The hood over a robot's battery has a large opening, closed from below by the battery's lid. Dust and dropped screws must not get in between. Datum: the opening's centre.
- Opening: 191 in x, 296 in y, corner radius 3, in a 1.9 aluminium sheet.
- The lid lies flat, 4.2 below that sheet. Its edges are at x −116.5 and +108.5, y ±157.
- Two screw heads, 7.6 in diameter, stand on the lid at x −109.5, y ±100.
- The hood, 1.3 kg, is slid on from behind, 12 above its place, then set down; for service it comes off the same way. Two M4 screws in slots 5 wide then hold it, so it can sit 0.5 to either side.
- The hood's thin top must not bulge. In front of the opening it is only a strip 14 wide, with a free edge.
- Nothing may show inside the opening.
- 40 a year, dry, indoors.

The gap is 4.2 mm on paper but varies with a folded hood, so the seal has to be soft and taller than the gap. Foam 6 mm thick is squeezed by 1.8 mm, or 30 %. That follows some unevenness, but only a very soft foam presses lightly enough for the thin hood. The weak spot is the 14 mm strip in front of the opening: 10 kPa on the 6 mm wide foam is 0.06 N/mm, enough to bend the strip up by 2.1 mm over its 296 mm, even with its ends held fast. That is more than the whole squeeze. So the foam must be a soft open-cell polyurethane that presses with no more than 2 kPa at 30 %. It then pushes the hood up with 12 N in all, just under its weight. The strip still bends by 0.4 mm with its ends held fast, and by 2.1 mm with ends free to turn. The sheet beside the opening holds them only in part, so even with this foam the top bulges, and the need is missed. A flat aluminium bar, 12 x 3 and 400 long, must be glued on top of the strip, 2 mm back from its free edge. It makes the strip about 16 times as stiff, so that even with ends free to turn it bends by less than 0.2 mm. The model doesn't have this bar yet.

The ring's inner edge lies 2 mm outside the opening's all round, so the ring is 195 x 300 inside and 207 x 312 outside. Flush with the opening, it would show 0.5 mm of foam along one side when the hood sits that far aside. The other 1.5 mm covers the lid's own play and the gluing. The foam is 6 mm wide, as wide as it is high, so it doesn't fold over when the hood comes down. Its outer edge stays 1 mm inside the lid's sides and 2 mm clear of the screw heads.

It is laser-cut from sheet in one piece, without joints at the corners, and glued to the lid, where the hood can't drag it off.

The part in CadQuery (millimetres):

```python
"""Hatch seal."""

import cadquery as cq

HATCH_X, HATCH_Y = (-295, -104), 148
HATCH_SEAL = (6, 6)
SEAL_BACK = 2  # from the opening's edge, so that no foam shows when the hood sits aside


def window(x, y, r, thick):
    (x0, x1), (y0, y1) = [s if isinstance(s, tuple) else (-s, s) for s in (x, y)]
    return (
        cq.Workplane("XY", origin=((x0 + x1) / 2, (y0 + y1) / 2, 0))
        .rect(x1 - x0, y1 - y0)
        .extrude(thick)
        .edges("|Z")
        .fillet(r)
    )


def make_hatch_seal():
    """The rear hood squeezes it from 6 to 4.2 on the battery lid.

    The opening's centre lies at x = -199.5, y = 0; z = 0 is the lid's upper face.
    """
    wide, thick = HATCH_SEAL
    inner, outer = SEAL_BACK, SEAL_BACK + wide
    seal = window((HATCH_X[0] - outer, HATCH_X[1] + outer), HATCH_Y + outer, 3 + outer, thick)
    return seal.cut(window((HATCH_X[0] - inner, HATCH_X[1] + inner), HATCH_Y + inner, 3 + inner, thick))


result = make_hatch_seal()
```
